Each electrical release works by knocking a shaft round, and needs an arm on that shaft to hit. One design must serve four places, which makes 8,000 a year.

The shafts measure 7.94 to 7.99 mm and have a 3 mm cross hole running front to rear. All distances are from the shaft's axis. Plungers strike from behind, centred 20, 33 and 33 mm above one shaft and 28 mm below the other. At rest their ends stand 2.1 mm behind the axis, except the one at 20 mm, which stands 5.1 mm behind. In one place a 3.2 mm peg also lies against the arm's front, 26 mm up, with its centre 3.6 mm ahead of the axis.

The strongest spring pushes with 22 N at 33 mm. The shafts turn up to 21°. The arms sit beside 220 V coils in 40 °C air and must not feed a flame.

Plungers behind and a peg in front set the blade's thickness. At 4 mm its faces lie 2 mm from the axis: 0.1 mm short of the nearest plungers, and just touching the peg. It reaches 35 mm, 2 mm past the centre of the farthest plunger.

The blade is 8 mm wide. At the hub's rim, 22 N x 26.5 mm / 21.3 mm³ = 27 MPa, which glass-filled PA6 bears; the V0 grade meets the flame demand.

The hub is 13 mm across with a bore of 8.05 mm, and a 3 mm pin through hub and shaft carries the torque. That hole lies across the mould's pull, so it is drilled afterwards and the mould needs no slide. The mould parts at mid-width and both halves taper alike, so the same paddle can point up or down.

The model, in OpenSCAD:

```openscad
// Paddle.

$fn = 96;

DRAFT = 0.6;
PADDLE_BORE = 8.05;
POST_D = 3;

HUB_D = 13;
HALF_HEIGHT = 4;
BLADE_END = 35;
BLADE_WIDTH = 4;
BLADE_CORNER = 1;
eps = 0.01;

// A disc, widest at z = 0, that narrows toward both ends.
module drafted_disc(d) {
    for (side = [0, 1])
        mirror([0, 0, side])
            cylinder(h = HALF_HEIGHT, r1 = d / 2, r2 = d / 2 - HALF_HEIGHT * tan(DRAFT));
}

module blade() {
    hull()
        for (x = [0, BLADE_END - BLADE_CORNER], side = [-1, 1])
            translate([x, side * (BLADE_WIDTH / 2 - BLADE_CORNER), 0])
                drafted_disc(2 * BLADE_CORNER);
}

// A hub with a blade.
module paddle() {
    difference() {
        union() {
            hull() drafted_disc(HUB_D);
            blade();
        }
        cylinder(h = 2 * (HALF_HEIGHT + eps), d = PADDLE_BORE, center = true);
        rotate([90, 0, 0])
            cylinder(h = 18, d = POST_D, center = true);
    }
}

paddle();
```
